- Closes the back of a flame detector and is the way in to its wiring.
- Datum: the rear rim of the barrel.
- The barrel has a 72 mm bore, 20 mm deep, with a short lead-in. Three M4 threads, 10 mm deep, lie on a 92 mm circle in ribs of 6 mm radius. Between the ribs it is 83 mm across.
- Wiring loops inside the bore close to the rim, so the middle must stay free.
- Two notches in the rim take a screwdriver for levering this part off.
- A rating plate of 57 x 39 mm goes on the outside.
- Sealing: IP66 with a 68 x 2 mm O-ring. The joint is also a flame path and needs 12.5 mm without a break.
- Quantity: 100 a year. It is opened and closed repeatedly in service.

A flat lid can't offer 12.5 mm of flame path on a rim this narrow, so the joint goes down the bore. The spigot is 71.92 mm across and 19 mm long. Its O-ring groove starts 2.5 mm from the rim and is 2.8 mm wide; after the lead-in at the tip, 12.9 mm remain unbroken.

Inside, the spigot is bored to 62 mm and the floor lies 3 mm beyond the rim, which leaves the wiring its room. The floor is 7 mm thick, with a flat outside for the rating plate.

Three lugs follow the barrel's ribs. The screws pass 5.8 mm of metal under their sunk heads, outside the seal.

It is sand cast in A356 with the spigot down, then turned and drilled. The outside tapers slightly toward the back and needs no machining. The coat is powder, with the spigot masked: it has only 0.08 mm of play in the bore, less than a coat of 0.06 mm a side would take up, and a flame path stays bare.

CAD program (CadQuery, mm):

```python
"""Rear cover. The barrel's rear rim is at z = -38; the spigot points to +z, into the barrel."""

import math
import cadquery as cq

CLEARANCE = {3: 3.4, 4: 4.5, 5: 5.5, 6: 6.6}
REAR_Z = -48
BODY_REAR = -38
REAR_R = 41
BODY_REAR_R = 41.5
RIB_CIRCLE = 46
RIB_R = 6
LUG_R = 5.7
RIB_BLEND = 3
EDGE_R = 2
LEAD_IN = 0.8
SPIGOT_D, SPIGOT_L, SPIGOT_BORE = 71.92, 19, 62  # flame path: over 12.5 unbroken behind the O-ring, IEC 60079-1
GROOVE_D = 68.8
GROOVE_W = 2.8
GROOVE_AT = 2.5
COVER_SEAT = 5.8
COVER_BORE = 7.6
COVER_FLOOR = -41


def polar(r, degrees):
    return r * math.cos(math.radians(degrees)), r * math.sin(math.radians(degrees))


RIBS = [polar(RIB_CIRCLE, 120 * k) for k in range(3)]


def ribbed(r, rib_r, z):
    """The housing's section: a round with three screw ribs."""
    # directions of the blend's centre, seen from the axis and from the rib's centre
    to_blend, rib_to_blend = r + RIB_BLEND, rib_r + RIB_BLEND
    body_angle = math.degrees(math.acos((RIB_CIRCLE**2 + to_blend**2 - rib_to_blend**2) / (2 * RIB_CIRCLE * to_blend)))
    x, y = polar(to_blend, body_angle)
    rib_angle = math.degrees(math.atan2(y, x - RIB_CIRCLE))

    def on_rib(k, angle):
        cx, cy = polar(RIB_CIRCLE, 120 * k)
        dx, dy = polar(rib_r, 120 * k + angle)
        return cx + dx, cy + dy

    section = cq.Workplane("XY", origin=(0, 0, z)).moveTo(*on_rib(0, -rib_angle))
    for k in range(3):
        section = (
            section.threePointArc(on_rib(k, 0), on_rib(k, rib_angle))
            .tangentArcPoint(polar(r, 120 * k + body_angle), relative=False)
            .threePointArc(polar(r, 120 * k + 60), polar(r, 120 * (k + 1) - body_angle))
            .tangentArcPoint(on_rib(k + 1, -rib_angle), relative=False)
        )
    return section.close().val()


def spigot():
    """Stands on z = 0, with its O-ring groove and lead-in."""
    r, groove = SPIGOT_D / 2, GROOVE_D / 2
    return (
        cq.Workplane("XZ")
        .polyline([(0, 0), (r, 0), (r, GROOVE_AT), (groove, GROOVE_AT), (groove, GROOVE_AT + GROOVE_W), (r, GROOVE_AT + GROOVE_W),
                   (r, SPIGOT_L - LEAD_IN), (r - LEAD_IN, SPIGOT_L), (0, SPIGOT_L)])
        .close()
        .revolve(360, (0, 0, 0), (0, 1, 0))
    )


def cover_outside():
    sections = [ribbed(REAR_R, LUG_R, REAR_Z), ribbed(BODY_REAR_R, RIB_R, BODY_REAR)]
    cover = cq.Workplane(obj=cq.Solid.makeLoft(sections, True))
    return cover.faces("<Z").edges().fillet(EDGE_R / 2)


bore = cq.Workplane("XY", origin=(0, 0, COVER_FLOOR)).circle(SPIGOT_BORE / 2).extrude(2 * SPIGOT_L)
rear = cq.Workplane(cq.Plane(origin=(0, 0, REAR_Z), xDir=(1, 0, 0), normal=(0, 0, -1)))

cover = (
    cover_outside()
    .union(spigot().translate((0, 0, BODY_REAR)))
    .cut(bore)
    .copyWorkplane(rear)
    .pushPoints(RIBS)
    .cboreHole(CLEARANCE[4], COVER_BORE, BODY_REAR - COVER_SEAT - REAR_Z)
)

result = cover
```
